A rover's track wheel is split at its mid-plane into two identical halves, and this is the half. Take the mid-plane as z = 0.

The track is 27.4 mm wide and runs on a 56 mm drum. Its inner lugs are 4 mm high, 7 mm long and 4 mm wide at the root, and follow the mid-plane, 12.4 mm apart on the loose track and 13.1 mm at its tightest, measured midway through its 2.1 mm thickness; they must be driven even when the track is loose. The axle is 3.96 mm with a flat 1.5 mm from its centre. A collar with a 10 mm hexagon, 4 mm long, enters the outer half from outside, down to z = 6. Its side screw sits at z = 13 and must be reachable with a straight driver once the track is off. On the inner side a leg housing 37.2 mm in diameter reaches in to z = 11.5.

Stall torque is 0.98 N m and track pull 46 N. Eight a rover, 16,000 a year, used indoors.

With identical halves, one ABS moulding makes the whole wheel. A peg and a socket, each 14 mm from the axis, line up two halves placed back to back.

The drum stops 2.5 mm short of the mid-plane, so a pair forms a 5 mm groove for the lugs. Fourteen teeth in it, spaced for the track at its tightest (π x 58.1 / 14 = 13.0 mm), push the lugs, so a loose track is still driven. A 61 mm flange starts at z = 14, leaving 0.3 mm beside the track.

The collar's hexagon sits in a socket 4 mm deep. At stall its six faces press with at most 980 / (6 x 4 x 2.89² / 3), about 15 MPa, which ABS bears. Below it a D-shaped bore fits the axle's flat.

A 44 mm dish gives the leg housing room. The web's six ribs and the hub end at z = 10, 1.5 mm clear of it. The mould parts under the flange. A 3.2 mm radial hole at z = 13 lets the driver through; it is drilled in a jig afterwards, which saves a slide.

The part in build123d (millimetres):

```python
"""Wheel half."""

import math
from build123d import *

DRAFT = 1
FINE_DRAFT = 0.6  # drum, dish, hub, bosses, D-shaped bore and hexagon socket
AXLE_D = 4
AXLE_FLAT = 1.5
WHEEL_W = 33
FLANGE_D = 61
FLANGE_T = 2.5
DRUM_D = 56
DISH_D = 44
WHEEL_WALL = 2.2
WEB_Z, WEB_T, HUB_D, HUB_L, SPOKES, SPOKE_T = 6, 2.8, 9, 10, 6, 1.3
PEG_R, PEG_D, PEG_L, PEG_BOSS_D = 14, 3, 2.5, 6
COLLAR_SCREW_Z = 3
KEY_AF, KEY_L, KEY_BOSS_D, KEY_FLOOR = 10, 4, 15, 1.8  # the collar's hexagon drives the wheel, and presses 15 MPa at stall
KEY_HOLE_D = 3.2  # through the drum, under the track, for a straight driver to the collar's screw
GUIDE_GROOVE = 5
DRUM_TEETH, DRUM_TOOTH_R, DRUM_TOOTH_W, DRUM_TOOTH_GAP = 14, (25.9, 27.7), (3, 1.6), 0.2  # at root and tip; one and its twin on the other half bear the stall torque at about 22 MPa


def tan(degrees):
    return math.tan(math.radians(degrees))


def post(d, z0, z1, at=((0, 0),), draft=DRAFT, mode=Mode.ADD):
    """Round bosses, d across at z0, that narrow toward z1 (or widen, with a negative draft)."""
    near, far = d / 2, d / 2 - abs(z1 - z0) * tan(draft)
    with Locations(*[(x, y, (z0 + z1) / 2) for x, y in at]):
        if draft:
            Cone(*((near, far) if z1 > z0 else (far, near)), abs(z1 - z0), mode=mode)
        else:
            Cylinder(near, abs(z1 - z0), mode=mode)


def bore(d, z0, z1, at=((0, 0),), draft=0):
    """Holes, d across at their mouth z0."""
    post(d, z0, z1, at, draft, Mode.SUBTRACT)


def slab(sketch, z0, z1, draft=DRAFT, mode=Mode.ADD):
    """A sketch, full size at z0, drawn to z1 with draft."""
    for face in sketch.faces():
        solid = extrude(face, abs(z1 - z0), dir=(0, 0, 1), taper=draft, mode=Mode.PRIVATE)
        add(Pos(0, 0, z0) * (solid if z1 > z0 else solid.mirror(Plane.XY)), mode=mode)


def turned(points, mode=Mode.ADD):
    """A profile of (radius, z), revolved about Z."""
    with BuildSketch(Plane.XZ) as profile:
        with BuildLine():
            Polyline(*points, close=True)
        make_face()
    return revolve(profile.sketch, Axis.Z, mode=mode)


def wheel_moulding():
    face, drum, dish = WHEEL_W / 2, DRUM_D / 2, DISH_D / 2
    under, lean = face - FLANGE_T, (face - FLANGE_T) * tan(FINE_DRAFT)
    with BuildPart() as wheel:
        turned([(0, WEB_Z), (dish + WHEEL_WALL - 2 * lean, WEB_Z), (dish + WHEEL_WALL - lean, under), (drum - WHEEL_WALL - lean, under), (drum - WHEEL_WALL, GUIDE_GROOVE / 2), (drum - lean, GUIDE_GROOVE / 2), (drum, under),
                (FLANGE_D / 2, under), (FLANGE_D / 2 - 0.05, face), (dish, face), (dish - 2 * lean, WEB_Z + WEB_T), (0, WEB_Z + WEB_T)])
        fillet(wheel.edges().group_by(Axis.Z)[-1].filter_by(GeomType.CIRCLE), 1)
        post(HUB_D, WEB_Z, 0, draft=FINE_DRAFT)
        post(KEY_BOSS_D, WEB_Z, HUB_L, draft=FINE_DRAFT)
        post(KEY_BOSS_D, WEB_Z, HUB_L - KEY_L - KEY_FLOOR, draft=30)
        with BuildSketch(Plane.XY.offset(WEB_Z + WEB_T)):
            with PolarLocations((dish + HUB_D / 2) / 2, SPOKES, 30):
                Rectangle(dish - HUB_D / 2 + 1, SPOKE_T)
        extrude(amount=HUB_L - WEB_Z - WEB_T)
        with BuildSketch(mode=Mode.PRIVATE) as keyed:
            Circle(AXLE_D / 2 + 0.03)
            with Locations((AXLE_FLAT + 0.05, 0)):
                Rectangle(AXLE_D, AXLE_D, align=(Align.MIN, Align.CENTER), mode=Mode.SUBTRACT)
        slab(keyed.sketch, HUB_L - KEY_L, 0, -FINE_DRAFT, Mode.SUBTRACT)
        with BuildSketch(mode=Mode.PRIVATE) as socket:
            RegularPolygon(KEY_AF / 2, 6, major_radius=False)
        slab(socket.sketch, HUB_L - KEY_L, HUB_L, -FINE_DRAFT, Mode.SUBTRACT)
        with BuildSketch(mode=Mode.PRIVATE) as teeth:
            with PolarLocations(0, DRUM_TEETH):
                (root, tip), (wide, narrow) = DRUM_TOOTH_R, DRUM_TOOTH_W
                Polygon((root, -wide / 2), (tip, -narrow / 2), (tip, narrow / 2), (root, wide / 2), align=None)
        slab(teeth.sketch, GUIDE_GROOVE / 2, DRUM_TOOTH_GAP / 2)
        # A peg and a socket line up two halves back to back
        post(PEG_D + 1.2, 0, WEB_Z, [(0, PEG_R)], -FINE_DRAFT)
        post(PEG_D - 0.2, 0, 0.4 - PEG_L, [(0, PEG_R)], 0)
        post(PEG_D - 0.2, 0.4 - PEG_L, -PEG_L, [(0, PEG_R)], 40)
        post(PEG_BOSS_D, 0, WEB_Z, [(0, -PEG_R)], -FINE_DRAFT)
        bore(PEG_D, 0, PEG_L + 0.3, [(0, -PEG_R)])
        bore(PEG_D, PEG_L + 0.3, WEB_Z, [(0, -PEG_R)], DRAFT)
    return wheel.part


with BuildPart() as wheel:
    add(wheel_moulding())
    with BuildSketch(Plane.YZ):
        with Locations((0, HUB_L + COLLAR_SCREW_Z)):
            Circle(KEY_HOLE_D / 2)
    extrude(amount=FLANGE_D, mode=Mode.SUBTRACT)

result = wheel.part
```
